In a small air gripper this piece joins the piston to both jaws. Datum: rod axis, Z 0 at the wedge's foot with the jaws closed, Z toward the jaws.
- Jaws: they meet at Y 0 and move along X in opposite directions, 2 mm each for 2.65 mm of Z. The −Y jaw has a slot 3.2 mm deep with two parallel faces, through X −4.83 and 5.23 at Z 0, leaning 37° from Z toward −X. The other is the same, turned half round
- Slot floor at Z −0.3; cover plate at Z 7.6
- Bush: 4.00 mm bore, Z −4.4 to −0.4; behind it an O-ring, 3.8 mm inside, which the rod enters end first
- Piston: 4.0 mm pilot, floor at Z −11.2; a #1-72 screw reaches 4.2 mm into the rod
- Load: 190 N along Z, and 250 N sideways if one jaw is blocked
- Life: five million cycles

Both ends of this piece slide under load, so it is one piece of 16MnCr5: a turned blank with one rib milled from each side, then case-hardened, with rod and ramps ground. That leaves no joint between rod and wedge.

The ribs cross like the jaws' slots. Each is 10 mm from ramp to ramp and 2.7 mm high, and they are joined where their outlines overlap. Together they are 6.3 mm wide, which leaves 0.05 mm to each slot's floor. Chamfered edges lead them in, and the ramps' sharp tips are cut off.

The rod is 3.99 mm, for 0.01 mm of play in the bush. With one jaw blocked when open, 250 N × 6.4 mm sideways and 190 N × 5.8 mm along Z together bend it to about 430 MPa at the bush. A 0.4 mm fillet eases its root. The far end tapers to 3.5 mm, so it enters the 3.8 mm seal without cutting it, and is tapped 4.8 mm deep.

CAD program (FreeCAD, mm):

```python
"""Wedge and rod."""

from math import radians, tan
import FreeCAD as App
import Part
from FreeCAD import Vector

UNF_1_D, UNF_1_DRILL, UNF_1_MOUTH = 1.85, 1.5, 2.2  # 1-72 UNF
DRILL_POINT = 118
BODY_H = 23.8
SLOT_DEPTH = 7.9
SLOT_Z = BODY_H - SLOT_DEPTH
LEAD_IN, LEAD_ANGLE = 0.25, 30  # on the rod's end, for the seal
LEAD_L = LEAD_IN / tan(radians(LEAD_ANGLE))
BUSH_ID = 4.0
RAMP_ANGLE = 37  # from the piston's axis
SLOPE = tan(radians(RAMP_ANGLE))
WEDGE_H, WEDGE_W, WEDGE_LIFT = 2.7, 6.3, 0.3
RIB_X, RIB_L = -4.8, 10.0  # foot of the closing ramp, and from ramp to ramp
RIB_GAP = 0.1  # between a rib and the other jaw
RIB_CHAMFER = 0.3  # leads a rib into its slot, and clears the slot's corners
TIP_CUT = 0.4  # taken off each sharp end of a ramp
ROD_D, ROD_END_Z, ROD_ROOT_R = BUSH_ID - 0.01, 5.0, 0.4
WEDGE_Z = SLOT_Z + WEDGE_LIFT
ROD_L = WEDGE_Z - ROD_END_Z
ROD_TAPPED, ROD_DRILLED = 4.8, 5.5


def point_length(d):
    """Length of a twist drill's point."""
    return d / 2 / tan(radians(DRILL_POINT / 2))


def blind_hole(d, depth, drill, drilled, mouth):
    """A countersunk hole, tapped or reamed to d, with its drilling below; it runs down from the origin."""
    point = point_length(drill)
    sink = (mouth - d) / 2
    tip = Part.makeCone(0, drill / 2, point, Vector(0, 0, -drilled - point))
    drilling = Part.makeCylinder(drill / 2, drilled - depth, Vector(0, 0, -drilled))
    bore = Part.makeCylinder(d / 2, depth - sink, Vector(0, 0, -depth))
    countersink = Part.makeCone(d / 2, mouth / 2, sink, Vector(0, 0, -sink))
    return tip.multiFuse([drilling, bore, countersink]).removeSplitter()


def ramp_x(height):
    """Where the wedge's closing ramp lies at a height above the wedge's foot."""
    return RIB_X - height * SLOPE


def rib_outline():
    """One rib of the wedge, as X and Z."""
    land = TIP_CUT / SLOPE
    return [(ramp_x(0), 0), (ramp_x(land) + RIB_L, 0), (ramp_x(land) + RIB_L, land), (ramp_x(WEDGE_H) + RIB_L, WEDGE_H),
            (ramp_x(WEDGE_H - land), WEDGE_H), (ramp_x(WEDGE_H - land), WEDGE_H - land)]


def prism(outline, y_from, y_to):
    """An outline in X and Z, extruded from one Y to another."""
    points = [Vector(x, y_from, z) for x, z in outline]
    face = Part.Face(Part.makePolygon(points + points[:1]))
    return face.extrude(Vector(0, y_to - y_from, 0))


screw_hole = blind_hole(UNF_1_D, ROD_TAPPED, UNF_1_DRILL, ROD_DRILLED, UNF_1_MOUTH)
rib = rib_outline()
crossed = [(-x, z) for x, z in reversed(rib)]

# two crossed ribs, joined where they overlap
joint = prism(rib, -RIB_GAP, RIB_GAP).common(prism(crossed, -RIB_GAP, RIB_GAP))
wedge = joint.multiFuse([prism(rib, -WEDGE_W / 2, -RIB_GAP), prism(crossed, RIB_GAP, WEDGE_W / 2)]).removeSplitter()
sides = [e for e in wedge.Edges if abs(abs(e.CenterOfMass.y) - WEDGE_W / 2) < 1e-4]
wedge = wedge.makeChamfer(RIB_CHAMFER, sides)

# piston rod
rod = Part.makeCylinder(ROD_D / 2, ROD_L - LEAD_L, Vector(0, 0, LEAD_L - ROD_L))
lead = Part.makeCone(ROD_D / 2 - LEAD_IN, ROD_D / 2, LEAD_L, Vector(0, 0, -ROD_L))
wedge = wedge.multiFuse([rod, lead]).removeSplitter()
root = [e for e in wedge.Edges if isinstance(e.Curve, Part.Circle) and abs(e.CenterOfMass.z) < 1e-4]
wedge = wedge.makeFillet(ROD_ROOT_R, root)
screw_hole = screw_hole.rotated(Vector(0, 0, 0), Vector(1, 0, 0), 180).translated(Vector(0, 0, -ROD_L))
wedge = wedge.cut(screw_hole)

result = wedge
Part.show(result)
```
